A contactor and the overload relay below it share one plate, so that the contactor can be built on the bench and then fixed to the starter's back panel. Datum: the contactor's centre on the panel's face, in mm.

The panel has M4 threads at (−34.5, ±53.5), (34.5, −53.5) and (±34.5, −117). The last three screws also pass through the relay's feet. The contactor has two feet, at (−34.5, 41) and (34.5, −41), each for an M4 screw driven from the front; behind them the panel, 2 thick, has 10 mm holes.

The contactor's body is 82 × 69. The relay's is 81 × 50, centred at y −83. Each time the contactor closes, its armature strikes the magnet, and the plate must not flex or loosen. It is part of the earth path, in air that can be damp. We make 4,000 starters a year.

Shock from the magnet asks for a stiff seat, so the plate is 2.5 mm steel; aluminium of that thickness would bend three times as far. Zinc plating protects it from damp and still conducts to earth. A laser cuts it flat, with no tool at 4,000 a year.

It is 83 mm wide, 1 mm more than the contactor, for the sake of the clinch nuts below, and 182 mm long, from y 59 to −123, to take in all five panel screws. Notches at both ends leave only tabs round the end screws. The thinnest metal beside a hole there is 59 − 53.5 − 2.25 = 3.25 mm.

The five panel screws have 4.5 mm clearance holes. At the contactor's feet, two 5.4 mm holes take pressed-in M4 clinch nuts. These cannot turn, so the contactor is fixed from the front on the bench, and can be taken off later with the plate still on the panel. The nuts stand out behind, into the panel's 10 mm holes. Makers ask for 6.9 mm from an M4 clinch nut's centre to the plate's edge; any nearer, the edge can bulge and the nut grip less well. A plate as wide as the contactor would leave 41 − 34.5 = 6.5 mm at the long edges, 0.4 mm too little. At 83 mm wide it leaves 41.5 − 34.5 = 7 mm.

The part in CadQuery (millimetres):

```python
"""Mounting plate."""

import cadquery as cq

CLINCH_HOLE = 5.4  # for M4 clinch nuts, pressed in from behind
RELAY_DROP = 83
PLATE_T = 2.5
PLATE_TOP = 59
PLATE_END = -123
PLATE_W = 83  # leaves 7 mm from the clinch nuts' centres to the long edges
EAR_X = 34.5
FEET = [(-EAR_X, 41), (EAR_X, -41)]
PLATE_SCREWS = [(-EAR_X, s * 53.5) for s in (1, -1)]
RELAY_FEET = [(EAR_X, 29.5), (-EAR_X, -34), (EAR_X, -34)]


def slab(w, h, z0, z1, at, r):
    return (
        cq.Workplane("XY", origin=(*at, z0))
        .rect(w, h)
        .extrude(z1 - z0)
        .edges("|Z")
        .fillet(r)
    )


def shifted(points, by):
    return [(x + by[0], y + by[1]) for x, y in points]


STARTER_SCREWS = [*PLATE_SCREWS, *shifted(RELAY_FEET, (0, -RELAY_DROP))]

result = (
    slab(PLATE_W, PLATE_TOP - PLATE_END, 0, PLATE_T, (0, (PLATE_TOP + PLATE_END) / 2), r=4)
    .cut(slab(56, 20, 0, PLATE_T, (0, PLATE_END), r=3))
    .cut(slab(80, 16, 0, PLATE_T, (12, PLATE_TOP), r=3))
    .copyWorkplane(cq.Workplane("XY", origin=(0, 0, PLATE_T)))
    .pushPoints(STARTER_SCREWS)
    .hole(4.5)
    .copyWorkplane(cq.Workplane("XY", origin=(0, 0, PLATE_T)))
    .pushPoints(FEET)
    .hole(CLINCH_HOLE)
)
```
